Wires must pass through the middle of a robot joint, past a motor shaft that spins round them at 3,000 rpm. This part lines the way and turns slowly with the joint's output. Datum: z = 0 on the output flange's outer face, rising into the joint.

1. Output flange: bore 11.04 mm up to z = 4, then 9.04 mm up to z = 13.4. The part is fixed here, put in from outside.
2. Rubber lip seal, 9 mm, from z = 19 to 26. It spins with the motor and holds the grease back.
3. Ball bearing, 9 mm bore, from z = 74.9 to 79.4.
4. Encoder ring, 9 mm bore, ending at z = 84.6.
5. Plugs 7.2 mm across pass through. A plastic bush, 9 mm outside, 7.5 mm inside and 4 mm long, protects the wires at the mouth.
6. No joint torque; only seal and bearing drag.
7. 9,000 a year.

Between a 9 mm bearing and a 7.2 mm plug there is room only for a thin wall: 7.5 mm inside and 9 mm outside leave 0.75 mm. With no joint torque to carry, that is enough.

The seal's lip rubs at π × 0.009 × 50 = 1.4 m/s, which would wear a groove in soft steel. So the tube is stainless 420, turned from drawn tube, hardened on the seal's track and ground. Bearing and encoder ring share the same ground diameter.

At the mouth a collar 11 mm across and 5 mm long stops on the flange's step at z = 4, which sets the tube's position when it is bonded in. It stands 1 mm proud of the flange. The collar also gives room for a 9 mm counterbore, 4 mm deep, with a 1 mm wall round it. The bush lies in it flush with the 7.5 mm bore, so a plug meets no step. The whole tube is 85.6 mm long.

The model, in CadQuery:

```python
"""Small cable tube. z = 0 here lies 56 mm into the joint from the brief's datum, the output flange's outer face."""

import cadquery as cq

link_z, pilot = -54, 2  # link face
tube_bore_r, guide, liner_r = 3.75, (9, 14, 4.5), 4.5  # cable tube
race_bore_r = 5.5  # output bearing
brake_z, brake = 10.5, 10  # brake and encoders
PRESS = 0.005
READER_PILOT = 1
RING_GAP = 0.5
RING_HUB = 3.4
RING_HIGH = 5.2
TUBE_COLLAR = 1
LINER = 4
encoder_z = brake_z + brake - READER_PILOT + RING_GAP
tube_r = guide[0] / 2
mouth_z = link_z - pilot - TUBE_COLLAR
collar_z = mouth_z + LINER + 1


def cable_tube_profile():
    """Bonded in the output flange; it is hardened and ground for the tube seal, and its end lies in a bearing under the code ring.
    The liner lies flush in its mouth, so that the plugs of the bus pass one after the other."""
    track, end, floor = tube_r - PRESS, encoder_z + RING_HIGH + RING_HUB, mouth_z + LINER
    return [
        (liner_r, mouth_z + 0.3), (liner_r + 0.3, mouth_z),
        (race_bore_r, mouth_z), (race_bore_r, collar_z), (track, collar_z),
        (track, end - 0.2), (track - 0.2, end),
        (tube_bore_r + 0.3, end), (tube_bore_r, end - 0.3),
        (tube_bore_r, floor), (liner_r, floor),
    ]


result = cq.Workplane("XZ").polyline(cable_tube_profile()).close().revolve(360, (0, 0, 0), (0, 1, 0))
```
